The cast can over a motor's encoder needs a seal where its foot meets a machined pad. Sizes are from the motor's axis, with y up.

- Pad: a flat octagon, 93 mm across flats.
- Can foot: 83 square, with its corners cut off 47 from the axis.
- Can opening: radius 38.2, plus a pocket upward, 35.4 wide, to y = 43. The can's wall above this pocket extends past the pad.
- Eight M3 screws at (±24.5, ±37) and (±37, ±24.5) pull the foot down to a joint about 0.5 thick.
- Dust and water jets to IP65, at about 100 °C.
- The can comes off whenever the encoder is serviced.
- 3,000 a year.

The seal has to run inside the screws. Between the can's opening and the nearest edge of a screw there are about 4.5 mm of foot, enough for an unbroken band.

Outside the screws there is little room: a closed hole would leave a web of only 1.8 toward the cut corner, which would tear in handling. So each hole is a slot 3.4 wide, open to the edge. The sealing band is not touched by it.

At the top a tab 41 wide follows the pocket up to y = 46.5, the edge of the pad. That leaves 3.5 of land above the opening.

The sheet is nitrile, 0.6 thick, pressed to 0.5. It is flat, so a steel-rule die cuts it in one stroke. At 100 °C nitrile is near its limit, so the pad's temperature should be measured on the first motors.

The model, in CadQuery:

```python
"""Can gasket."""

from math import sqrt
import cadquery as cq

PAD_AF = 93
CAN_D = 82
CAN_WALL = 3
FOOT_SQUARE = 83
CAN_BOSS_W = 40
CAN_POCKET_Y = 43
FOOT_HOLES = [(sx * a, sy * b) for a, b in ((24.5, 37), (37, 24.5)) for sx in (1, -1) for sy in (1, -1)]
GASKET_T = 0.6
CLEARANCE = {3: 3.4, 4: 4.5, 5: 5.5, 6: 6.6, 8: 9}


def can_plan(inset, top):
    """The can's round and its connector boss, so far inside the root's outline."""
    boss = (
        cq.Workplane("XY")
        .center(0, top / 2)
        .rect(CAN_BOSS_W + 1 - 2 * inset, top)
        .extrude(GASKET_T)
        .edges("|Z")
        .fillet(2.5)
    )
    return (
        cq.Workplane("XY")
        .circle(CAN_D / 2 - inset)
        .extrude(GASKET_T)
        .union(boss)
        .edges("|Z")
        .filter(lambda e: 20 < e.Center().y < top - 3)
        .fillet(2.5)
    )


def foot_plan():
    diamond = (
        cq.Workplane("XY")
        .rect(PAD_AF + 1, PAD_AF + 1)
        .extrude(GASKET_T)
        .rotate((0, 0, 0), (0, 0, 1), 45)
    )
    return cq.Workplane("XY").rect(FOOT_SQUARE, FOOT_SQUARE).extrude(GASKET_T).intersect(diamond)


boss = cq.Workplane("XY").center(0, PAD_AF / 4).rect(CAN_BOSS_W + 1, PAD_AF / 2).extrude(GASKET_T)
gasket = foot_plan().union(boss).cut(can_plan(CAN_WALL - 0.2, CAN_POCKET_Y))

for x, y in FOOT_HOLES:
    slot = (
        cq.Workplane("XY")
        .center(x + 3 * x / abs(x), y + 3 * y / abs(y))
        .slot2D(6 * sqrt(2) + CLEARANCE[3], CLEARANCE[3], 45 if x * y > 0 else -45)
        .extrude(GASKET_T)
    )
    gasket = gasket.cut(slot)

result = gasket
```
